In the probe holder of an ultrasound robot, a slotted plate bears on the shoulder of the probe's handle and keeps the probe from being pushed up through its clamp. Two of these posts tie that plate to the clamp. The plate is 4 mm thick, has 4.5 mm holes, and its underside must stand 38 mm above the clamp's top; a round M4 nut holds it down. The clamp is an aluminium block 20 mm high that can be tapped.

The posts stand 31 mm to either side of the probe's axis, and the handle between them is up to 44 mm wide. If the patient rises, the probe pushes up with 40 N, shared by the two. They are handled at every probe change and get wiped free of gel. Four posts a year.

Each post is a distance piece with a stud at both ends. It is sawn from 6 mm drawn bar in stainless steel 303, which needs no coating against gel and wiping; the ends are then turned down and threaded M4.

The full 6 mm diameter is left over exactly 38 mm, so its two shoulders set the plate's height without any spacer. On each side that leaves 6 mm between post and handle. The lower stud is 7 mm long, enough for a good hold in aluminium. The upper one is 12 mm, for the 4 mm plate and 8 mm of nut.

Each thread ends in an undercut 3 mm in diameter, so that the shoulder seats fully. That is the weakest section: 20 N on 7.1 mm² is 3 MPa. Two flats, 5 mm across, just below the upper shoulder take a spanner for tightening the post into the clamp.

CAD program (CadQuery, mm):

```python
"""Holder post."""

import cadquery as cq

SIDES = (-1, 1)
clamp_h = 20
stay_d = 6
tail_z = 48
stay_studs = (7, 12)
stay_af = 5
stay_flat_l = 6

stay_l = tail_z - clamp_h / 2

r, low, high = stay_d / 2, -stay_studs[0], stay_l + stay_studs[1]

post = (
    cq.Workplane("XZ")
    .polyline([
        (0, low), (1.5, low), (2, low + 0.5), (2, -1.3), (1.5, -1.3), (1.5, 0), (r, 0),
        (r, stay_l), (1.5, stay_l), (1.5, stay_l + 1.3), (2, stay_l + 1.3),
        (2, high - 0.5), (1.5, high), (0, high),
    ])
    .close()
    .revolve(360, (0, 0, 0), (0, 1, 0))
)

flats = (
    cq.Workplane("XY", origin=(0, 0, stay_l - stay_flat_l))
    .pushPoints([(s * (stay_af / 2 + stay_d) / 2, 0) for s in SIDES])
    .rect(stay_d - stay_af / 2, stay_d)
    .extrude(stay_flat_l)
)

result = post.cut(flats)
```
